Lower body course of a vacuum pump, round its boiler. Heights are from the seam with the upper course; angles are from the foreline, counterclockwise seen from the boiler end.
- Upper course: 550 mm outside, 5 mm wall.
- Boiler plate: 539.6 mm across, 15 mm rim, inside at 260 to 275. Heater gear behind it reaches 357 and needs shelter.
- Foreline cone: 160 mm, at 0°, height 130.
- Oil necks: 22 mm, at 60°/248, 74°/205 and 88°/239.
- Cooling sockets: 16 mm, at 122° and 142°, height 289.8.
- Probe tube: 9.53 mm, at 138°/319.
- Conduit: 33.4 mm, at −45°/337.
- Brass strap: 25 × 3 mm, at −90°, 12 mm clockwise of centre, height 291 to 294.
- Three feet outside, at −134°, −14° and 106°, heights 212 to 318, carry up to 250 kg.
- One bar outside; plate at 277 °C.
- 60 a year.

Matching the upper course gives a plain butt seam, so this is mild steel plate, 5 mm thick, cut, rolled to 550 mm outside and seam welded. The length is 359 mm: it covers the heater gear by 2 mm, and a welder can still reach the boiler plate from both ends.

I put the long seam at 45°, between the foreline and the first oil neck, where no hole cuts it. The ports are cut after rolling, because a large hole would make the plate roll unevenly.

Turned parts get 0.2 mm of play and the less exact cone 0.4 mm, so its hole is 160.4 mm. The conduit gets 34.5 mm.

The strap passes through a window 32 mm wide, with 3.5 mm free on each side. The window starts 9 mm beyond the plate's rim, on the air side, and its corners are rounded. The wall behind the feet still needs a load test.

The model, in FreeCAD:

```python
"""Boiler shell. Its z = 0 is the seam with the upper course.
The heights listed below count from the pump's inlet, so GIRTH_Z is taken off them."""

import FreeCAD as App
import Part
from FreeCAD import Vector

BOX_A = -45
CHANNEL_A = -90
PROBE_A = 138
QUICK_AS = (142, 122)
SEAM_A = 45
HEIGHT, R_OUT, WALL, GIRTH_Z = 1219, 275, 5, 860  # wall and girth seam
R_IN = R_OUT - WALL
SLIP, FIT_UP = 0.2, 0.4  # play across welded seats: machined; rolled or spun, which the welder dresses to fit
FLOOR_Z = 1120
FLOOR_T = 25
HEARTH_Z = FLOOR_Z + FLOOR_T
FORE_Z = 990
CONE_D = 160
SMALL_D = 9.53
SMALL_SEAT = 9.65
QUICK_Z = HEARTH_Z + SMALL_D / 2
QUICK_NOSE = 16
PROBE_Z = 1179
OIL_PORTS = [(60, 1108), (74, 1065), (88, 1099)]  # drain, fill and sight glass: angle, height
BOSS_NECK = 22
STRAP_S = -12
SLOT_W, SLOT_Z, SLOT_TOP = 32, 1144, 1174
CONDUIT_HOLE = 34.5
CONDUIT_Z = 1197


def radial(angle, r=0, s=0, z=0):
    """A plane that faces outward, within a piece."""
    turn = App.Placement(Vector(), App.Rotation(Vector(0, 0, 1), angle))
    outward = App.Rotation(Vector(0, 1, 0), Vector(0, 0, 1), Vector(1, 0, 0))
    return turn * App.Placement(Vector(r, s, z), outward)


BOILER_HOLES = [(a, 0, z - GIRTH_Z, d) for a, z, d in [
    (0, FORE_Z, CONE_D + FIT_UP), (BOX_A, CONDUIT_Z, CONDUIT_HOLE), (PROBE_A, PROBE_Z, SMALL_SEAT),
    *[(a, QUICK_Z, QUICK_NOSE + SLIP) for a in QUICK_AS], *[(a, z, BOSS_NECK + SLIP) for a, z in OIL_PORTS]]]


def course(height, holes):
    p = Part.makeCylinder(R_OUT, height).cut(Part.makeCylinder(R_IN, height))
    p.rotate(Vector(), Vector(0, 0, 1), SEAM_A)
    for angle, s, z, d in holes:
        hole = Part.makeCylinder(d / 2, 60, Vector(0, 0, -30))
        p = p.cut(hole.transformed(radial(angle, R_OUT, s, z).toMatrix()))
    return p


p = course(HEIGHT - GIRTH_Z, BOILER_HOLES)

slot_h = SLOT_TOP - SLOT_Z
slot = Part.makeBox(SLOT_W, slot_h, 3 * WALL, Vector(-SLOT_W / 2, 0, -3 * WALL))
for y, radius in [(slot_h, SLOT_W / 2 - 1), (0, WALL)]:
    corners = [e for e in slot.Edges
               if abs(e.CenterOfMass.y - y) < 1e-4 and abs(e.CenterOfMass.x) > 1]
    slot = slot.makeFillet(radius, corners)
p = p.cut(slot.transformed(radial(CHANNEL_A, R_OUT, STRAP_S, SLOT_Z - GIRTH_Z).toMatrix()))

result = p
Part.show(result)
```
